The suction frame is a ladder of 60 mm square tubes, turned by hand on a hub at its middle. I want the piece that ties hub and ladder together and lets the frame lock every 45°.

Take the hub's axis as centre and the ladder's back as the zero plane. Two rails run 175 mm above and below the centre, and two rungs 175 mm left and right. The hub is 105 mm across and ends flush with the zero plane. Behind, a spring plunger with a 16 mm pin and 16 mm stroke points forward, 110 mm straight above the axis; its body ends 12 mm behind the zero plane. A 16 mm stop peg must stand out backward, 165 mm above the centre.

The pane's 5.9 kN acts 104 mm ahead of the zero plane. Gripped 100 mm off centre, it also turns the frame with 590 N·m. 200 a year, outdoors.

A single flat plate can carry the hub, the lock holes and the peg, and brace the ladder's middle as well. I cut it by laser from 10 mm S355.

It is 410 mm square, so it reaches the outer sides of both rails and both rungs. It can be welded along all four tubes, and the pane's moment spreads over them. Hub and peg go into holes with 0.2 mm of play and are welded there, the peg at 165 mm.

Eight 16.5 mm holes lie on a 110 mm radius. They are drilled after welding, in a jig seated in the hub's bearing bore, so they stay true to the axis. The off-centre pane loads the plunger with 590 / 0.11 = 5.4 kN, only 34 MPa on the hole's side. The plunger crosses a 2 mm gap and the full 10 mm, with 4 mm to spare.

CAD program (CadQuery, mm):

```python
"""Centre plate, seen with y up and z forward. Its back lies on z = 0; its front, z = 10, lies on the ladder's back, the zero plane."""

import cadquery as cq

THIN_PLATE = 10
SEAM = 0.2  # play of a piece that is welded into a cut hole
STOP_D = 16
TUBE = (60, 60, 4)
INDEX_HOLE = 16.5
HEAD_HUB_D = 105
PEG_R = 165
RAIL_Y = 175
CENTRE_HALF, ROTATION_R, ROTATION_HOLES = RAIL_Y + TUBE[0] / 2, 110, 8

result = (
    cq.Workplane("XY")
    .rect(2 * CENTRE_HALF, 2 * CENTRE_HALF)
    .extrude(THIN_PLATE)
    .edges("|Z")
    .fillet(10)
    .cut(cq.Workplane("XY").circle((HEAD_HUB_D + SEAM) / 2).extrude(THIN_PLATE))
    .cut(
        cq.Workplane("XY")
        .polarArray(ROTATION_R, 0, 360, ROTATION_HOLES)
        .circle(INDEX_HOLE / 2)
        .extrude(THIN_PLATE)
    )
    .cut(cq.Workplane("XY").center(0, PEG_R).circle((STOP_D + SEAM) / 2).extrude(THIN_PLATE))
)
```
